On a wafer probe station a light curtain guards the notch where wafers are laid in. Left of the needle platen a gap remains in the deck, through which fingers could pass behind the curtain. Close it. Datum: the left of two spacers, and the head plate's top on which they stand; x right, y back, z up.
- Spacers: M4 threads at x 0 and 32, tops at z 30.
- The curtain's plane ends at y -33, z -3.
- The gap's left edge is at x -16 and its rear edge at y 13; the deck's top is at z 25.
- The platen's top is at z 25 too; its straight front edge is at y -28 and starts at x 65.
- The deck does not move with the head plate: keep 3 clear.
- A nozzle block stands behind y 21.
- Wafers pass at z -41.
- Hands may knock against it.
- One per station, 60 a year.

The gap has to be shut from above and from the front, so the guard is an angle: a top of 103 x 48 and a front wall 41.5 high, from one piece of 1.5 mm steel sheet with a single bend. The bend stiffens it against knocks, and steel is cheap to cut, bend and powder coat. Left square, its four free corners, two at the foot of the front wall and two at the rear of the top, could cut a hand that knocks against them. They are therefore rounded to a radius of 3, and all edges are deburred before coating.

The front wall stands where the curtain ends and hangs to z -10, 7 below the curtain's plane, so no opening is left between them. Wafers still pass 31 under it.

The top rests on the spacers, 5 above deck and platen. It laps the deck's rear edge by 2, and on the right it runs 25 past the start of the platen's straight edge. Deck and guard can therefore shift against each other without touching. On the left it stops 3 short of the deck's edge. Two 4.5 mm holes take M4 screws.

The part in FreeCAD (millimetres):

```python
"""Front guard.

The origin is the front left end of the top face, at x -13, y -33, z 31.5 from the brief's datum.
GUARD_XS, GUARD_YS, GUARD_ZS and GUARD_SCREWS count from the station's middle, front and floor;
there the datum is at (-352, 300, 1130).
"""

import FreeCAD as App
import Part
from FreeCAD import Vector
from math import sqrt

CLEAR = {2: 2.4, 2.5: 2.9, 3: 3.4, 4: 4.5, 5: 5.5, 6: 6.6, 8: 9, 10: 11}
SHEET = 1.5
GUARD_XS, GUARD_YS, GUARD_ZS = (-365, -262), (267, 315), (1120, 1161.5)
GUARD_SCREWS = [(-352, 300), (-320, 300)]
CORNER_R = 3  # hands may knock against the free corners; deburr all edges too

(front, rear), high = GUARD_YS, GUARD_ZS[1] - GUARD_ZS[0]
length = GUARD_XS[1] - GUARD_XS[0]
depth = rear - front

# The bend has an inside radius of one sheet thickness
inside = SHEET
outside = inside + SHEET


def bend(radius):
    """Quarter arc about the bend's centre, from the upright to the top."""
    middle = radius / sqrt(2)
    return Part.Arc(
        Vector(0, outside - radius, -outside),
        Vector(0, outside - middle, -outside + middle),
        Vector(0, outside, -outside + radius),
    ).toShape()


profile = Part.Wire([
    Part.makeLine(Vector(0, 0, -high), Vector(0, 0, -outside)),
    bend(outside),
    Part.makeLine(Vector(0, outside, 0), Vector(0, depth, 0)),
    Part.makeLine(Vector(0, depth, 0), Vector(0, depth, -SHEET)),
    Part.makeLine(Vector(0, depth, -SHEET), Vector(0, outside, -SHEET)),
    bend(inside),
    Part.makeLine(Vector(0, SHEET, -outside), Vector(0, SHEET, -high)),
    Part.makeLine(Vector(0, SHEET, -high), Vector(0, 0, -high)),
])
guard = Part.Face(profile).extrude(Vector(length, 0, 0))

# Until the holes are cut, only the four free corners have edges as long as the sheet is thick
corners = [edge for edge in guard.Edges if abs(edge.Length - SHEET) < 1e-6]
guard = guard.makeFillet(CORNER_R, corners)

for x, y in GUARD_SCREWS:
    base = Vector(x - GUARD_XS[0], y - front, -SHEET - 1)
    guard = guard.cut(Part.makeCylinder(CLEAR[4] / 2, SHEET + 2, base))

result = guard
Part.show(result)
```
